- Job: cross member at the back of a machine base. It widens the stance and houses two pallet sensors.
- Datum: middle of its front face; x sideways, heights from the floor.
- The 19 mm deck butts against the front face, its top at 128. So do two tubes 50.8 wide at x = ±374.6.
- Floor anchors hold brackets on both ends, 720 from the middle, with up to 2 kN upward on each. Each bracket is bolted to a 9.5 mm plate that is welded over the tube's end, and its anchor stands 50 beyond that plate.
- Pallets stand 18 in front of it. Each sensor must look at a corner block between x = 410 and 600, at a height of about 77.
- A sensor comes mounted on a small plate with two 5.5 mm holes 44 apart. Behind the plate are a nut 19.6 across corners and 48 of sensor.
- Both sensor leads go on to the base through holes at x = -115 and -100, height 95.
- Quantity: 300 a year.

A closed section suits both jobs: it resists bending and twist, and it shelters sensors and leads. I take standard square tube in S235, 101.6 x 101.6 x 3.175 mm, sawn to 1320. Its top is flush with the deck, which puts its middle at 77 mm, the height the sensors want.

The worst bending is where the side tubes meet it: 2 kN on a lever of 345 mm is 690 N m. The section modulus is 38,600 mm³, so the stress is 18 MPa. The size comes from stiffness and the room inside, not from strength.

All holes are in the front wall, drilled in a jig. At x = ±460 a 22 mm hole lets sensor and nut pass as one unit, with two M5 threads beside it, nearly four turns in the wall. Two 10 mm holes let the leads out through grommets. The sensor holes lie at mid-height, where bending stress is lowest.

The part in build123d (millimetres):

```python
"""Rear tube. Built along z from the middle of its left end: z = 660 is the brief's x = 0, x points to the back (front face at -50.8), and y points up from a height of 77.2."""

import math
from build123d import *

DECK_Z = 128
TUBE_H = 101.6
TUBE_WALL = 3.175
TUBE_R = 6
REAR_TUBE_L = 1320
REAR_TUBE_Z = DECK_Z - TUBE_H / 2
SENSOR_X = 460
SENSOR_SCREWS = 44
PITCH = {3: 0.5, 4: 0.7, 5: 0.8, 6: 1, 8: 1.25, 10: 1.5, 12: 1.75}
POINT = 0.3
RIGHT = (1, 0, 0)


def grid(xs, ys):
    return [(x, y) for x in xs for y in ys]


def both(v):
    return (-v, v)


def hole(at, along, d, depth, **more):
    """A drilled hole, at its full diameter to depth."""
    return dict(at=tuple(at), along=tuple(along), d=d, depth=depth, **more)


def tapped(at, along, m, length, through=False, pitch=None):
    """A thread; the drill goes three pitches further."""
    lead = pitch or PITCH[m]
    return hole(at, along, round(m - lead + 0.01, 1), length + 3 * lead, tap=m, tap_depth=length + 2 * lead * through, **({"pitch": pitch} if pitch else {}))


def drill(holes):
    """Takes the holes out of the part that is being built."""
    kinds = {}
    for h in holes:
        kinds.setdefault(tuple((k, v) for k, v in h.items() if k not in ("at", "along")), []).append(Plane(h["at"], z_dir=h["along"]))
    for kind, planes in kinds.items():
        h = dict(kind)
        r = h.get("ream", h["d"]) / 2
        mouth = [(r, 0)]
        if "tap" in h:
            mouth = [(h["tap"] / 2, 0), (h["tap"] / 2, h["tap_depth"]), (r, h["tap_depth"])]
        if "countersink" in h:
            mouth = [(h["countersink"] / 2, 0), (r, h["countersink"] / 2 - r)]
        tool = turned([(0, 0), *mouth, (r, h["depth"]), (0, h["depth"] + (0 if h.get("angle") == 180 else POINT * h["d"]))])
        with Locations(*planes):
            add(tool, mode=Mode.SUBTRACT)


def chamfered(points):
    """Corners (r, z), or (r, z, c) with a chamfer of c."""
    out = []
    for before, (r, z, *c), after in zip(points[-1:] + points, points, points[1:] + points[:1]):
        for other in (before, after) if c else ():
            k = c[0] / math.dist(other[:2], (r, z))
            out.append((r + (other[0] - r) * k, z + (other[1] - z) * k))
        out += [] if c else [(r, z)]
    return out


def section(points, plane=Plane.XZ):
    """A closed outline through the points: the half section of a turned piece, or the face of a plate."""
    with BuildSketch(plane) as sketch:
        with BuildLine():
            Polyline(*chamfered(points), close=True)
        make_face()
    return sketch.sketch


def turned(points):
    with BuildPart() as part:
        revolve(section(points), Axis.Z)
    return part.part


SENSOR_EXITS, SENSOR_LEAD_Z, GROMMET_HOLE = (-115, -100), 95, 10  # both leads leave the tube just below the deck
in_front_wall = lambda x, z=REAR_TUBE_Z: (-TUBE_H / 2, z - REAR_TUBE_Z, REAR_TUBE_L / 2 + x)
REAR_TUBE_HOLES = ([hole(in_front_wall(x), RIGHT, 22, TUBE_WALL + 1) for x in both(SENSOR_X)] + [hole(in_front_wall(x, SENSOR_LEAD_Z), RIGHT, GROMMET_HOLE, TUBE_WALL + 1) for x in SENSOR_EXITS]
                   + [tapped(in_front_wall(x + dx), RIGHT, 5, TUBE_WALL, True) for x, dx in grid(both(SENSOR_X), both(SENSOR_SCREWS / 2))])  # for the sensors and their leads
w = TUBE_H
h = TUBE_H
wall = TUBE_WALL
r = TUBE_R
length = REAR_TUBE_L
holes = REAR_TUBE_HOLES

with BuildPart() as part:
    with BuildSketch():
        RectangleRounded(w, h, r)
        RectangleRounded(w - 2 * wall, h - 2 * wall, r - wall, mode=Mode.SUBTRACT)
    extrude(amount=length)
    drill(holes)

result = part.part
```
